- Joins a level and an upright axle at the corner of a small frame that a child tilts by hand.
- Datum: the point where the two axle axes cross at 90°.
- Axles: cross-shaped, 4.75 mm across, ribs 1.8 mm. Each one's end lies 4.2 mm from the datum.
- Next piece on each axle: its face is 12.05 mm or more from the datum.
- Outside the corner, a side panel comes within 4.7 mm of the datum at full tilt.
- The axles must hold by grip alone and pull out by hand.
- Load: 30 N on the frame, 38 mm from the level axle and shared by two corners, gives 0.57 N m about that axle.
- Two a product, 120,000 a year, used indoors.

A bent tube with a blind cross socket in each end does the job in one piece. I mould it in ABS, parted in the plane of the bend, with one slide for each socket.

The tube is 7.4 mm across, so it reaches 3.7 mm toward the panel. Its ends stand 11.95 mm from the datum, 0.1 mm short of the next piece. The sockets are 7.85 mm deep and leave 0.1 mm behind each axle. Eight short crush ribs at the blind end of each socket grip the axle.

The centreline bends at an 8 mm radius, which starts before the sockets end. The wall outside the rib tips is about 1.2 mm at the mouth but only 0.6 mm at the socket's floor, on the outside of the bend. That is the place to test under the 0.57 N m. A pocket 5.4 mm deep cores the solid corner to limit sink marks.

The model, in build123d:

```python
"""Elbow. A quarter bend with an axle socket in each end; its two axes meet at the origin.

The axles lie along +X and +Y, and either may be the upright one. In use the bend stands upright, with +Z to the back.
"""

import math
from functools import cache
from build123d import *

M = 8  # one module of the building system; here it only has to exceed the width of the cross
WIDE = 7.4  # the tube's diameter
DRAFT = 0.6
AXLE = 4.75
AXLE_RIB = 1.8
AXLE_PLAY, AXLE_GRIP = 0.15, 0.09  # a cross bore clears the axle's flanks, and its crush ribs grip them
CRUSH_R = 0.35
CRUSH_AT = 1.55
CRUSH_BLIND = 2.4
GATE_SINK = 0.55  # depth of the dimple in a socket's floor, which clears the gate mark on the axle's end
AXLE_GATE = (0, 2)
ELBOW_REACH = 11.95
ELBOW_R = 8
AXLE_SOCKET = 7.85  # depth of each socket, which takes one module of a standard cross axle
ELBOW_CORE, ELBOW_CORE_OUT = (2.6, 1.7, 5.4), 0.4  # cored from behind: long, wide, deep


def cross(play=0):
    """The section of the standard cross axle, or of a bore that takes it."""
    with BuildSketch() as section:
        Rectangle(M, AXLE_RIB + play)
        Rectangle(AXLE_RIB + play, M)
        Circle(AXLE / 2 + play / 6, mode=Mode.INTERSECT)
    return section.sketch


@cache
def cross_socket(deep, ribs=CRUSH_BLIND):
    """A drafted cross bore along +Z from its floor, where eight short crush ribs grip the axle."""
    beside = AXLE_RIB - AXLE_GRIP + 2 * CRUSH_R
    with BuildPart() as socket:
        with BuildSketch():
            add(cross(AXLE_PLAY))
        extrude(amount=deep, taper=-DRAFT)
        with BuildSketch():
            for across, along in ((2 * CRUSH_AT, beside), (beside, 2 * CRUSH_AT)):
                with GridLocations(across, along, 2, 2):
                    Circle(CRUSH_R)
        extrude(amount=ribs, mode=Mode.SUBTRACT)
    return socket.part


def gate_pocket(at, d):
    """The dimple for a gate, under the face z = 0."""
    with BuildPart() as pocket:
        with BuildSketch():
            with Locations((at, at)):
                Circle(d / 2)
        extrude(amount=-GATE_SINK, taper=10)
    return pocket.part


def polar(radius, angle):
    return radius * math.cos(math.radians(angle)), radius * math.sin(math.radians(angle))


def elbow_pocket():
    with BuildPart() as pocket:
        with BuildSketch(Plane.XY.offset(WIDE / 2)):
            with Locations(Vector(ELBOW_R, ELBOW_R) - Vector(*polar(ELBOW_R + ELBOW_CORE_OUT, 45))):
                SlotOverall(*ELBOW_CORE[:2], rotation=45)
        extrude(amount=-ELBOW_CORE[2], taper=DRAFT)
    return pocket.part


ends = [Plane.YZ.offset(ELBOW_REACH), Plane.ZX.offset(ELBOW_REACH)]
with BuildPart() as part:
    with BuildLine():
        FilletPolyline((ELBOW_REACH, 0), (0, 0), (0, ELBOW_REACH), radius=ELBOW_R)
    with BuildSketch(ends[0]):
        Circle(WIDE / 2)
    sweep()
    with Locations(*[end.offset(-AXLE_SOCKET) for end in ends]):
        add(cross_socket(AXLE_SOCKET), mode=Mode.SUBTRACT)
        add(gate_pocket(*AXLE_GATE), mode=Mode.SUBTRACT)
    add(elbow_pocket(), mode=Mode.SUBTRACT)

result = part.part
```
